Above the spinning disc of a robotic mower, a cover must keep clippings away from the motor housing and its rubber boot. It moves up and down with the motor. z = 0 is the housing's underside, and the disc lies below.

1. Fixing: three 3.5 mm thread-forming screws from below, radius 30.5, at 0°, 120° and 240°.
2. The boot's lip lies between housing and cover: 34.2 to 37.2 mm from the axis, 1 mm thick with a 0.6 mm bead on top. It needs a gap of 1.2 mm.
3. The disc's hub, 19 mm in radius, is already on the shaft when this cover goes on from below. The heads of the three motor screws sit under the housing, out to 22 mm radius and down to z = −3.1.
4. The disc has a ring, 23 to 25.4 mm in radius, up to z = −5.5, and bosses round radius 64.5 up to z = −11. The blades sweep 90 mm radius, with their top at z = −20.4.
5. The chassis leaves 103 mm radius, and 5 mm above z = 0.
6. Wet grass, thrown grit. 60,000 a year.

Polypropylene suits this cover: wet grass hardly sticks to it, it takes grit without cracking, and it is cheap to mould.

The shape is a shallow dish, 3 mm thick. At 97 mm radius it reaches 7 mm past the blades and still leaves 6 mm to the chassis. The rim turns down to z = −17, which is 3.4 mm above the blades, with a 5 mm round inside the corner so that clippings slide off.

The centre hole has 23.2 mm radius and passes over the hub with 4.2 mm to spare, and round the motor screws' heads with 1.2 mm. A ring at 36 to 38 mm hangs down to z = −10 outside the disc's own ring, so grass has to turn twice on its way to the hub. Six radial ribs stiffen the plate; they end at z = −6.5, 4.5 mm above the disc's bosses. They start at z = −2.5, 0.5 mm inside the plate, and end at 88.5 mm radius, where their upper corners stay 0.3 mm inside the rounded shoulder. If they started at z = −1.5 and ran to 89.5 mm, they would break through it and stand 1.1 mm proud on the outside, where grass can catch.

A recess 1.2 mm deep takes the boot's lip. The cover therefore seats hard on the housing, and only the bead is squeezed.

The part in CadQuery (millimetres):

```python
"""Blade shield. Here the housing's underside, the brief's z = 0, is at z = 21."""

import math
import cadquery as cq

CUP_Z = (21, 122)
CUP_R = 37
CUP_SCREW_R = 30.5
BELLOWS_LIP = 34.2
BELLOWS_GAP = 1.2
SHIELD_R, SHIELD_T = 97, 3
CLEAR = {2.2: 2.6, 2.9: 3.4, 3.5: 4, 3.9: 4.5}


def rib(x0, x1, thick, z0, z1, degrees=0.6):
    """A straight rib along x from x0 to x1: thick at its root z0, thinner at z1."""
    d = 2 * abs(z1 - z0) * math.tan(math.radians(degrees))
    return (
        cq.Workplane("XY", origin=((x0 + x1) / 2, 0, z0))
        .rect(x1 - x0, thick)
        .workplane(offset=z1 - z0)
        .rect(x1 - x0 - d, thick - d)
        .loft(ruled=True)
    )


def lathe(profile):
    """A half section (r, z) revolved about z."""
    return cq.Workplane("XZ").placeSketch(profile).revolve(360, (0, 0, 0), (0, 1, 0))


top, t = CUP_Z[0], SHIELD_T
outer = (SHIELD_R - 9, top)
inner = (SHIELD_R - 9 - t * 0.62, top - t)
section = (
    cq.Sketch()
    .polygon([(23.2, top), (23.2, top - t), inner, (SHIELD_R - t * 1.1, 4), (SHIELD_R, 4), outer, (23.2, top)])
    .vertices(cq.selectors.NearestToPointSelector((*outer, 0)))
    .fillet(8)
    .reset()
    .vertices(cq.selectors.NearestToPointSelector((*inner, 0)))
    .fillet(8 - t)
    .reset()
)
shield = lathe(section)

# labyrinth with the disc
labyrinth = cq.Sketch().polygon(
    [(36, top - 1), (36.3, top - 10), (37.8, top - 10), (38, top - 1), (36, top - 1)]
)
shield = shield.union(lathe(labyrinth))

stiffener = rib(37, SHIELD_R - 8.5, 1.8, top - 2.5, top - 6.5, 1)  # they end inside the rounded shoulder
for k in range(6):
    shield = shield.union(stiffener.rotate((0, 0, 0), (0, 0, 1), 30 + 60 * k))

# seat of the bellows' lip
shield = shield.cut(
    cq.Workplane("XY", origin=(0, 0, top))
    .circle(CUP_R + 0.8)
    .circle(BELLOWS_LIP - 0.5)
    .extrude(-BELLOWS_GAP)
)
shield = shield.cut(
    cq.Workplane("XY", origin=(0, 0, top))
    .polarArray(CUP_SCREW_R, 0, 360, 3)
    .circle(CLEAR[3.5] / 2)
    .extrude(-t)
)

result = shield
```
